A generating set stands on a skid. This part is one long side of it, with the floor and the skid's rear end as datum.

- The skid is 3,000 mm long.
- Cross members butt on the part's inner face: from 0 to 65 mm (18 to 250 high), at 478 and 985 (200 wide, 100 to 250 high), at 1,378 (200 wide, 47 to 197 high) and from 2,717 to 3,000 (18 to 250 high).
- Two 12 mm shackle plates stand on its outer side, at 728 and 2,724 mm.
- A 6 mm cap closes each end of the part.
- M16 floor anchors stand at 150, 1,500 and 2,850 mm, 40 mm outside the inner face. Fitters reach anchors and shackles from outside.
- Worst load: a 4,000 kg crane lift, half on each side, hung midway between the shackle plates.
- The plinth leaves 155 mm outward from the inner face.
- Pipes overhead may drip.
- 100 a year, without press tools.

The lift sets the section. Each side takes 19.6 kN, so the moment is 19.6 × 1.996 / 4 = 9.8 kN m. A lipped channel 250 high, 80 wide and 5 thick has a section modulus of about 160 cm³, which gives about 61 MPa. S235 carries that easily and welds well.

The channel opens outward. Its flat back then takes the square ends of all the cross members, and the 190 mm opening between the lips lets a hand reach shackles and anchor nuts. The back is flat from 10 to 240 mm above the floor; over that the bend curves away from the members whose tops lie at 250 mm, and the weld has to fill the groove. The 30 mm lips stiffen the free edges of the flanges and supply about a seventh of the bending stiffness.

At 100 a year, laser cutting and a press brake need no special tooling. The inside bend radius is 5 mm. The three 18 mm anchor holes lie in the middle of the lower flange, with their centres 35 mm from web and lip, so a socket fits over the nut. The rail is painted once the skid is welded.

The lower lip stands 25 mm above the flange, and the end caps and shackle plates close this trough into three bays. Without drains, water that drips in would stand up to 25 mm deep round the anchors and rust the rail. Each bay therefore has a 14 mm hole through the lower lip, at 210, 1,500 and 2,790 mm, drilled from outside after bending, 15 mm deep, with its centre 11 mm above the floor. Its lower edge is 1 mm under the top of the flange, so the inside of the bend holds no water back. The middle hole lies beside an anchor hole, and the two leave a section modulus of about 126 cm³. The lift's moment there is 9.8 kN × 0.772 m = 7.6 kN m, which gives about 60 MPa, still under the 61 MPa midway between the shackle plates. The same rail, turned end for end, is the skid's other side, and these places drain all three bays there too.

The part in FreeCAD (millimetres):

```python
"""Side rail: x from the middle of its length, 1,500 mm from the skid's rear end; y from its inner face, with the outer side toward -y; z from the floor."""

import FreeCAD as App
import Part
from FreeCAD import Vector

SKID_L = 3000
SKID_H = 250
RAIL_W, RAIL_T, RAIL_LIP, RAIL_R = 80, 5, 30, 5
ANCHOR_X, ANCHOR_D = (-1350, 0, 1350), 18
DRAIN_X, DRAIN_D, DRAIN_Z, DRAIN_DEPTH = (-1290, 0, 1290), 14, 11, 15


def rounded_bar(inset, radius):
    """A bar as long as the rail, inset from its outside, with its long edges rounded."""
    bar = Part.makeBox(SKID_L, RAIL_W - 2 * inset, SKID_H - 2 * inset, Vector(-SKID_L / 2, -RAIL_W + inset, inset))
    return bar.makeFillet(radius, [e for e in bar.Edges if abs(e.Length - SKID_L) < 1e-6])


rail = rounded_bar(0, RAIL_R + RAIL_T).cut(rounded_bar(RAIL_T, RAIL_R))

# Opening between the lips
opening = Part.makeBox(SKID_L, RAIL_W / 2, SKID_H - 2 * RAIL_LIP, Vector(-SKID_L / 2, -RAIL_W, RAIL_LIP))
rail = rail.cut(opening)

# Anchor holes in the bottom flange
for x in ANCHOR_X:
    rail = rail.cut(Part.makeCylinder(ANCHOR_D / 2, RAIL_T, Vector(x, -RAIL_W / 2, 0)))

# Drain holes through the lower lip, drilled from outside to past the bend, 1 mm into the top of the flange
for x in DRAIN_X:
    rail = rail.cut(Part.makeCylinder(DRAIN_D / 2, RAIL_T + DRAIN_DEPTH, Vector(x, -RAIL_W - RAIL_T, DRAIN_Z), Vector(0, 1, 0)))

result = rail
Part.show(result)
```
